A steriliser's lid is pressed shut by a hand-turned stainless screw that runs through a steel beam above it. This part is the thread in the beam. Heights are from a seat in the beam that faces downward.
- Above the seat is a 36 mm bore, 45 mm long to the beam's top. Below it is a 45 mm counterbore, 3 mm deep to the beam's underside.
- The screw is Tr28x5.
- The rising lid must be stopped when its top plate, 75 mm across, reaches 6 mm below the seat.
- An M6 set screw comes in from the side at height 21.
- The steam pushes the screw upward with 26 kN, not turning. The screw turns under up to 3.4 kN and 20 N m.
- 15,000 closings; warm and greased.
- 1,500 a year.

The thread turns under load against stainless steel, so the nut is an unlike metal that won't seize on it: aluminium bronze CuAl10, turned from bar.

The steam pushes upward, so the nut goes in from below and bears on a collar. No fastener is then in the load path. The collar is 44 mm across and presses on 502 mm² of seat, or 52 MPa at 26 kN. It is 6 mm thick, so its lower face is also the stop for the lid.

The body fills the beam's bore for 44 mm, giving 50 mm of nut and about ten turns of thread. Each turn bears on some 200 mm², so the flanks see 13 MPa at rest under steam and only 1.7 MPa while turning, which favours long life. The body is 36.08 mm for a press fit against the 20 N m, with the set screw as a second hold. Its upper end is tapered to start the press.

The model, in build123d:

```python
"""Beam nut, upright as fitted; the beam's seat is at z = 154."""

from math import radians, tan
from build123d import *

SCREW_D = 28
LEAD = 5
GROOVE_TIP = 1.8
NUT_D, NUT_COLLAR, NUT_LOW, NUT_SEAT, NUT_HIGH, NUT_BORE = 36, 44, 148, 154, 198, 23
THREAD_LOW = 119
CUT = Mode.SUBTRACT


def turned(points):
    with BuildPart() as part:
        with BuildSketch(Plane.XZ):
            Polygon(*points, align=None)
        revolve(axis=Axis.Z)
    return part.part


def helical_groove(root, crest, low, turns):
    """One solid a turn of a 30 degree trapezoidal groove."""
    flank = GROOVE_TIP / 2 + abs(crest - root) * tan(radians(15))
    with BuildPart() as turn:
        with BuildSketch(Plane.XZ):
            Polygon((root, -GROOVE_TIP / 2), (crest, -flank), (crest, flank), (root, GROOVE_TIP / 2), align=None)
        sweep(path=Helix(LEAD, LEAD, root, mode=Mode.PRIVATE), is_frenet=True)
    return [Pos(0, 0, low + k * LEAD) * turn.part for k in range(turns)]


PRESS = 0.08
BEAM_NUT = [(NUT_COLLAR / 2, NUT_LOW), (NUT_COLLAR / 2, NUT_SEAT), ((NUT_D + PRESS) / 2, NUT_SEAT), ((NUT_D + PRESS) / 2, NUT_HIGH - 1), (NUT_D / 2 - 0.5, NUT_HIGH)]
GROOVE_START = THREAD_LOW - LEAD
NUT_GROOVE = GROOVE_START + 5.5 * LEAD

with BuildPart() as part:
    add(turned([(NUT_BORE / 2, NUT_LOW), *BEAM_NUT, (NUT_BORE / 2, NUT_HIGH)]))
    for turn in helical_groove(SCREW_D / 2 + 0.25, NUT_BORE / 2 - 0.3, NUT_GROOVE, 12):
        add(turn, mode=CUT)

result = part.part
```
